It holds one motor and the inner end of one wheel of a small indoor robot, and keeps their gears (19.2 mm across the tips) in mesh; millimetres from the wheel's axis and, along it, outward from the motor's front face. The motor's 12 × 10 gearbox, 9 deep, has a 4 mm boss and two M1.6 threads 9 apart, 18 behind the axis; the wheel's 5.6 mm stub spans −3.2 to 3.3, and the wheel's gear follows to 9.1. The case gives a floor 10.2 below the axis, guides 11.7 ahead and 29.7 behind, a stop at 1.6 and bosses for 2 mm screws 5 below at −5, 7.3 to either side, while a side panel is screwed on at 22.8, 28.6 behind and 6 below. Wires pass close above and inboard, a deck lies 10.2 above the axis, the marker's tube reaches out to −8.1 at the bosses' height, the stub bears 20 N for some seconds, the teeth 10 N, and 100,000 are made a year.

Gear centres decide this part, so motor seat and bearing are formed in one moulding. PC-ABS shrinks little and evenly, which keeps the 18 mm true, and it is tough at the screws.

A plate 1.6 mm thick stands on the floor against the stop. The motor screws to its inner face, inside a sleeve 9 mm deep that also closes the open gearbox. The bearing is a tube 6.1 mm long with 0.3 mm play for grease; 20 N on 5.6 × 6.1 mm is 0.6 MPa. Its bore is widest at both ends, because two core pins meet in it.

A foot inboard takes the two case screws. A post 4.4 mm across reaches out to the side panel, so the panel is located from the same piece as the gears. End walls close the space round the gears, and the plate's upper edge rises into a fence that keeps the wires out of the teeth.

CAD program (OpenSCAD, mm):

```openscad
// Drive carrier. x runs outward, y to the rear and z up; the wheel's axis lies at y = 0, z = 20, the motor's front face at x = 16.

$fn = 96;
eps = 0.01;

DRAFT = 0.6;
SLOPE = tan(DRAFT);
LEAD = 0.3;  // lead-in chamfers
PLAY = 0.2;  // the bearing stops this far short of the wheel's gear and of the stub's end
UNDER = 8;
SHELL_WALL = 1.8;
FLOOR = UNDER + SHELL_WALL;
PILOT = 1.6;
CLEAR = 2.3;
BOSS = 4.4;
AXLE_Z = 20;
// greased plain bearings
BEARING_PLAY = 0.3;
STUB_D = 5.6;
STUB_END = 12.8;
MODULE = 0.6;
TEETH = 30;
GEAR_FROM = 19.3;
WEB = 1.6;
MOTOR_Y = MODULE * TEETH;
MOTOR_X = 16;  // face of the gearbox
MOTOR_W = 12;
MOTOR_H = 10;
GEARBOX = 9;
MOTOR_BOSS = 4;
MOTOR_HOLES = 9;
CARRIER_SIDE = 11.6;
CARRIER_TOP = 26.4;
CARRIER_END = 24.6;
THIN = 1.4;
FOOT_Z = 15;
FEET = [[11, -7.3], [11, 7.3]];
// keeps the leads off the gears
FENCE_FROM = -6.5;
FENCE_TOP = 30;
TIE_AT = [28.6, 14];
TIE_END = 38.8;

plate = MOTOR_X + WEB;
far = MOTOR_Y + CARRIER_SIDE;
motor = [MOTOR_Y, AXLE_Z];
axle = [0, AXLE_Z];

// x along the robot, y up, z out of its left side
module sideways() {
    rotate([90, 0, 90]) children();
}

module oblong(x0, x1, y0, y1) {
    translate([x0, y0]) square([x1 - x0, y1 - y0]);
}

module patch(at, w, h, r = 0) {
    translate(at) offset(r = r) square([w - 2 * r, h - 2 * r], center = true);
}

// Extrudes a convex outline between two heights; it narrows from start to end.
// A straight root of eps reaches back beyond start.
module prism(start, end) {
    length = abs(end - start);
    translate([0, 0, start])
        mirror([0, 0, end < start ? 1 : 0])
            hull() {
                translate([0, 0, -eps]) linear_extrude(eps) children();
                translate([0, 0, length - eps])
                    linear_extrude(eps) offset(delta = -SLOPE * length) children();
            }
}

// Revolves a profile of [radius, height] about z.
module turned(profile) {
    rotate_extrude() polygon(profile);
}

// Round posts or cored holes, d across at start.
module post(d, start, end) {
    over = eps * sign(end - start);
    turned([
        [0, start - over], [d / 2, start - over], [d / 2, start],
        [d / 2 - SLOPE * abs(end - start), end], [0, end]
    ]);
}

// Plain through holes, with a lead-in at start.
module hole(d, start, end, lead = 0) {
    over = eps * sign(end - start);
    translate([0, 0, start - over]) cylinder(d = d, h = end - start + 2 * over);
    if (lead > 0)
        turned([
            [0, start - over], [d / 2 + lead, start - over], [d / 2 + lead, start],
            [d / 2, start + lead], [0, start + lead]
        ]);
}

// Cored holes for screws that form their own thread, d across at half depth.
module pilot(d, start, end) {
    way = sign(end - start);
    taper = SLOPE * abs(end - start) / 2;
    turned([
        [0, start - way * eps], [d / 2 + LEAD, start - way * eps], [d / 2 + LEAD, start],
        [d / 2 + taper, start + way * LEAD], [d / 2 - taper, end],
        [d / 2 - taper, end + way * eps], [0, end + way * eps]
    ]);
}

// A plain bearing, d across where its two core pins meet; the journal enters at start.
module bearing(d, start, waist, end) {
    way = sign(end - start);
    first = d / 2 + SLOPE * abs(start - waist);
    last = d / 2 + SLOPE * abs(end - waist);
    turned([
        [0, start - way * eps], [first + LEAD, start - way * eps], [first + LEAD, start],
        [first, start + way * LEAD], [d / 2, waist], [last, end], [0, end]
    ]);
}

module body() {
    sideways() {
        // plate with its fence and the root of the post
        translate([0, 0, MOTOR_X]) linear_extrude(WEB) {
            oblong(-CARRIER_SIDE, far, FLOOR, CARRIER_TOP);
            oblong(FENCE_FROM, far, FLOOR, FENCE_TOP);
            translate(TIE_AT) circle(d = BOSS);
        }
        // guards at both ends of the gears
        for (y = [-CARRIER_SIDE, far - THIN])
            prism(plate, CARRIER_END) oblong(y, y + THIN, FLOOR, CARRIER_TOP);
        // sleeve round the open gearbox
        prism(MOTOR_X, MOTOR_X - GEARBOX) patch(motor, MOTOR_W + 2.8, MOTOR_H + 2.8, 1);
        // post for the side panel
        translate(TIE_AT) post(BOSS, plate, TIE_END);
        // foot and inner wheel bearing
        prism(MOTOR_X, FEET[0][0] - 2.8)
            oblong(FEET[0][1] - 2.8, MOTOR_Y - MOTOR_W / 2 - 0.8, FOOT_Z, FOOT_Z + WEB);
        translate(axle) {
            post(STUB_D + 3.2, MOTOR_X, STUB_END + PLAY);
            post(STUB_D + 3.2, plate, GEAR_FROM - PLAY);
        }
    }
    for (at = FEET)
        translate([at[0], at[1], FOOT_Z]) cylinder(d = BOSS, h = WEB);
}

difference() {
    body();
    sideways() {
        // gearbox, its boss and its screws
        prism(MOTOR_X - GEARBOX, MOTOR_X) patch(motor, MOTOR_W + 0.4, MOTOR_H + 0.4);
        translate(motor) hole(MOTOR_BOSS + 0.2, MOTOR_X, plate, LEAD);
        for (s = [-1, 1])
            translate([MOTOR_Y + s * MOTOR_HOLES / 2, AXLE_Z]) hole(1.8, MOTOR_X, plate);
        // post for the side panel
        translate(TIE_AT) {
            pilot(PILOT, TIE_END, TIE_END - 6);
            post(2.4, MOTOR_X, TIE_END - 6);
        }
        // inner wheel bearing
        translate(axle)
            bearing(STUB_D + BEARING_PLAY, GEAR_FROM - PLAY, MOTOR_X + WEB / 2, STUB_END);
    }
    for (at = FEET)
        translate(at) hole(CLEAR, FOOT_Z, FOOT_Z + WEB);
}
```
